Power passes from block to block of an indoor magnetic toy through this part, which touches its twin flat on flat at every quarter turn, carries 1 A, and should press with about 0.5 N at first touch and under 2 N when mated. Heights run from the circuit board's outer face: the shell's underside lies at 0.65 mm and its skin at 3.0 mm, and the contact, 12.6 mm across, stands at 3.4 mm until a neighbour pushes it in by 0.3 mm; it comes out through a slot between radii 4.3 and 6.6 mm, crossed by four 18° spokes, 22.5° off the face's axes, with undersides at 1.65 mm between radii 5.7 and 6.5. A grounded ring leaves it the room inside radius 10.4 mm, and the board offers four 1.2 mm plated holes at radius 8.8 mm, 38.5° off the axes; 150,000 a year.

Contact and spring can be one piece if the metal both conducts and springs, so it is drawn from 0.2 mm phosphor bronze and nickel-plated. The hat's top is notched into four flat tabs, and round gaps in its wall let the shell's spokes through.

Four arms, 1.2 mm wide, sweep 68° round the flange, about 10.9 mm each. As straight beams they give 4 × 12EI/L³ ≈ 3.3 N/mm at 110 GPa; curved, an estimated 2.8 N/mm. They are formed 0.2 mm deeper than they sit, which presses the flange against the shell, so the shell sets the tabs' height. That gives 0.6 N at first touch and 1.4 N mated.

After 0.45 mm the flange stops on the board, with an estimated 380 MPa in the arms, still to be tested. A cone under each foot centres it in its plated hole for soldering.

CAD program (CadQuery, mm):

```python
"""Power crown. A drawn hat, notched into four tabs. Its arms press with 0.6 N from the first touch and 1.4 N when mated, and bear 380 MPa at the stop."""

import math
import cadquery as cq

FACE = 22.5
PLAY = 0.05
LOBE_TURN = 22.5
MAGNET_PROUD = 2.6
MAGNET_L = 5
RING_SEAT = FACE + MAGNET_PROUD - MAGNET_L  # the ring lies on the magnets' backs
PAD = RING_SEAT + PLAY  # the shell's back stays clear of it
RING_T = 0.6
CROWN_R, CROWN_IN, CROWN_PROUD, TAB_GAP = 6.3, 4.6, 0.4, 2.6
ROLL_W, ROLL_SLOPE = 0.4, 30  # the tabs' inner edge
CROWN_T, CROWN_BEND, DECK_R = 0.2, 0.4, 7.4
GAP_D, SILL_H = 3, 0.45  # between the tabs the wall has a round gap, and stays this high under it
FOOT_IN, ARM_IN, ARM_OUT = 7.8, 8.6, 9.8  # four spring arms
ARM_TURN, ARM_ROOT, ARM_SPAN, ARM_FOOT = 25, 7, 68, 12  # degrees
CROWN_PRELOAD = 0.2  # the arms are formed this much deeper than they sit, so their feet overlap the board here
PIP_D = 1.2
PIP_H = 0.35
BOARD_OUT = RING_SEAT - RING_T


def tan(degrees):
    return math.tan(math.radians(degrees))


def polar(radius, degrees):
    return radius * math.cos(math.radians(degrees)), radius * math.sin(math.radians(degrees))


def spun(body, degrees):
    return body.rotate((0, 0, 0), (0, 0, 1), degrees)


def quarters(body):
    """Four copies of a body, a quarter turn apart."""
    return cq.Workplane().newObject([spun(body, 90 * k).val() for k in range(4)])


def turned(*points, arc=360):
    """A solid of revolution about z through (radius, z) points, starting on +x."""
    return cq.Workplane("XZ").polyline(points).close().revolve(arc, (0, 0, 0), (0, 1, 0))


CROWN_H = FACE + CROWN_PROUD - BOARD_OUT
CROWN_TRAVEL = PAD - BOARD_OUT - CROWN_T
GAP_Z = CROWN_TRAVEL + CROWN_T + SILL_H + GAP_D / 2
RAMP_IN, FOOT_R = (DECK_R + FOOT_IN) / 2, (FOOT_IN + ARM_OUT) / 2
ARM_ANGLES = [LOBE_TURN + ARM_TURN + sum((ARM_ROOT, ARM_SPAN, ARM_FOOT)[:k]) for k in range(4)]  # where root, arm and foot begin, and the foot's end
GAP_TURNS = [LOBE_TURN + 90 * k for k in range(4)]
FOOT_TURNS = [sum(ARM_ANGLES[2:]) / 2 + 90 * k for k in range(4)]


def crown_line(inner, outer, side):
    """The underside (side 0) or upper side (side CROWN_T) of the crown's hat, from its rolled edge to its deck."""
    wall, top, deck = CROWN_R - CROWN_T + side, CROWN_H - CROWN_T + side, CROWN_TRAVEL + side
    brow = CROWN_IN + ROLL_W + (CROWN_T - side) * tan(ROLL_SLOPE / 2)
    bend, heel = CROWN_BEND + side, CROWN_BEND + CROWN_T - side
    setback = bend * tan(ROLL_SLOPE / 2)
    dx, dz = polar(setback, ROLL_SLOPE)
    return (
        cq.Workplane("XZ")
        .moveTo(inner, top - (brow - inner) * tan(ROLL_SLOPE))
        .lineTo(brow - dx, top - dz)
        .tangentArcPoint((brow + setback, top), relative=False)
        .lineTo(wall - bend, top)
        .tangentArcPoint((wall, top - bend), relative=False)
        .lineTo(wall, deck + heel)
        .tangentArcPoint((wall + heel, deck), relative=False)
        .lineTo(outer, deck)
        .wire()
    )


def crown_ramp(inner, outer, low, high):
    """A quarter of the crown's flange, from low to high above its underside: level at the root, an S along the arm, level at the foot."""
    root, arm, foot, end = ARM_ANGLES
    spare, drop = (root + 90 - end) / 2, CROWN_TRAVEL + CROWN_PRELOAD
    sections = []
    for s in (k / 8 for k in range(9)):
        z = CROWN_TRAVEL - drop * s * s * (3 - 2 * s)
        corners = ((inner, z + low), (outer, z + low), (outer, z + high), (inner, z + high))
        sections.append(cq.Wire.makePolygon([cq.Vector(*polar(r, arm + s * ARM_SPAN), h) for r, h in corners], close=True))
    ramp = cq.Workplane(obj=cq.Solid.makeLoft(sections))
    for a0, a1, z in ((root - spare, arm, CROWN_TRAVEL), (foot, end + spare, -CROWN_PRELOAD)):
        level = turned((inner, z + low), (outer, z + low), (outer, z + high), (inner, z + high), arc=a1 - a0)
        ramp = ramp.union(spun(level, a0))
    return ramp


def crown_pip(side):
    """The cone under a foot (side 0), or the hollow in it (side CROWN_T)."""
    r, z = PIP_D / 2 - side * tan(45 / 2), side - CROWN_PRELOAD
    return turned((0, z), (0, z - PIP_H), (r - PIP_H, z - PIP_H), (r, z))


def crown_plan(height):
    """The deck and its four arms, this far up and down; each slit ends in a full radius."""
    root, arm, foot, end = ARM_ANGLES
    slit = math.degrees((ARM_IN - DECK_R) / (ARM_IN + DECK_R))
    one = (
        cq.Workplane()
        .moveTo(*polar(DECK_R, arm + slit))
        .lineTo(*polar(CROWN_R, arm))
        .lineTo(*polar(CROWN_R, root))
        .lineTo(*polar(ARM_OUT, root))
        .radiusArc(polar(ARM_OUT, end), -ARM_OUT)
        .lineTo(*polar(FOOT_IN, end))
        .radiusArc(polar(FOOT_IN, foot), FOOT_IN)
        .radiusArc(polar(ARM_IN, foot - 1.5 * slit), ARM_IN - FOOT_IN)
        .radiusArc(polar(ARM_IN, arm + slit), ARM_IN)
        .threePointArc(polar((ARM_IN + DECK_R) / 2, arm), polar(DECK_R, arm + slit))
        .close()
        .extrude(height, both=True)
    )
    return cq.Workplane().circle(DECK_R).extrude(height, both=True).union(quarters(one))


skins = [crown_line(CROWN_IN, RAMP_IN, side) for side in (0, CROWN_T)]
ends = [cq.Edge.makeLine(*[skin.vertices(end).val().Center() for skin in skins]) for end in ("<X", ">X")]
outline = cq.Wire.assembleEdges([*skins[0].val().Edges(), ends[1], *skins[1].val().Edges(), ends[0]])

crown = cq.Workplane("XZ").add(outline).toPending().revolve(360, (0, 0, 0), (0, 1, 0))
crown = crown.union(quarters(crown_ramp(RAMP_IN, ARM_OUT + 1, 0, CROWN_T)))
crown = crown.intersect(crown_plan(CROWN_H + 1))

for turn in FOOT_TURNS:
    place = (*polar(FOOT_R, turn), 0)
    crown = crown.union(crown_pip(0).translate(place)).cut(crown_pip(CROWN_T).translate(place))

# The gaps between the tabs, as far out as their lips lie flat.
mouth = cq.Workplane().rect(2 * (CROWN_R - CROWN_T - CROWN_BEND), TAB_GAP).extrude(CROWN_H + 1)
for turn in GAP_TURNS[:2]:
    crown = crown.cut(spun(mouth, turn))

gap = (
    cq.Workplane("YZ", origin=(CROWN_R - CROWN_T, 0, GAP_Z))
    .circle(GAP_D / 2)
    .extrude(CROWN_BEND + CROWN_T, both=True)
)
for turn in GAP_TURNS:
    crown = crown.cut(spun(gap, turn))

result = crown
```
